- The tray on top of a 200 g dial scale, where letters, sweets or spices are laid.
- Needs a loading area of at least 80 × 100 mm, and sides that stop round goods rolling off to left and right.
- Rests on a flat cross of painted steel: one arm 65 mm long from left to right, the other 104 mm from front to rear, both 12.7 mm wide.
- Fixed from above into two M2.5 threads, 22 mm left and right of the centre.
- Must stay within 150 × 150 mm.
- Load 200 g; by mistake 1 kg, even at the edge.
- Its own weight hangs on the weighing springs all the time, so it should be light.
- Touches food, and is wiped with a wet cloth every day.
- 20,000 a year.

Food and a wet cloth rule out paint that can chip, so the pan is stainless 304, polished. Sheet of 0.46 mm keeps it to about 56 g; the cross below supports the middle.

It measures 116 × 124 mm. The left and right edges rise 10 mm at 45°. These wings stop round goods, and they stiffen the sheet from front to rear, where it overhangs the cross. Between the bends 90 mm stays flat. The bends have a 7 mm radius, which a cloth can follow.

Front and rear stay open, so a progressive die makes the pan with two plain bends and no drawing. The edge is not hemmed; it is brushed round during polishing, and the corners have a 3 mm radius. Two 2.9 mm holes pass the M2.5 screws, whose heads do stand up inside the tray.

The part in OpenSCAD (millimetres):

```openscad
// Pan.

$fn = 96;

PAN_T = 0.46;
PAN_W = 116;
PAN_L = 124;
PAN_RISE = 10;
PAN_WING = 45;
PAN_BEND_R = 7;
PAN_CORNER = 3;
PAN_SCREW_PITCH = 44;
PAN_HOLE = 2.9;

eps = 0.01;

t = PAN_T;
bend_x = PAN_W / 2 - PAN_RISE / tan(PAN_WING);
miter = t / 2 * tan(PAN_WING / 2);
dx = t / 2 * sin(PAN_WING);
dz = t / 2 * cos(PAN_WING);

// Common centre of the inside and outside bend radii
bend_c = [bend_x - miter - PAN_BEND_R * tan(PAN_WING / 2), t + PAN_BEND_R];
bend_steps = 12;

function bend_point(r, a) = bend_c + r * [sin(a), -cos(a)];

// Right half of the section: underside out to the tip, then back along the top
// Bends: inside radius on top, outside radius underneath
half = concat(
    [for (i = [0 : bend_steps]) bend_point(PAN_BEND_R + t, PAN_WING * i / bend_steps)],
    [
        [PAN_W / 2 + dx, PAN_RISE + t / 2 - dz],
        [PAN_W / 2 - dx, PAN_RISE + t / 2 + dz]
    ],
    [for (i = [bend_steps : -1 : 0]) bend_point(PAN_BEND_R, PAN_WING * i / bend_steps)]
);

module pan() {
    rotate([90, 0, 0])
        linear_extrude(height = PAN_L, center = true)
            polygon(concat(
                half,
                [for (i = [len(half) - 1 : -1 : 0]) [-half[i][0], half[i][1]]]
            ));
}

// Waste outside one rounded corner, in the plane of the right wing
module corner_cutter() {
    translate([PAN_W / 2, 0, PAN_RISE + t / 2])
        rotate([0, -PAN_WING, 0])
            translate([-PAN_CORNER, PAN_L / 2 - PAN_CORNER, 0])
                linear_extrude(height = 2 * t, center = true)
                    difference() {
                        square(PAN_CORNER + eps);
                        circle(r = PAN_CORNER);
                    }
}

difference() {
    pan();

    // Rounded corners of the wings
    for (mx = [0, 1], my = [0, 1])
        mirror([mx, 0, 0])
            mirror([0, my, 0])
                corner_cutter();

    // Screw holes
    for (side = [-1, 1])
        translate([side * PAN_SCREW_PITCH / 2, 0, -t])
            cylinder(d = PAN_HOLE, h = 3 * t);
}
```
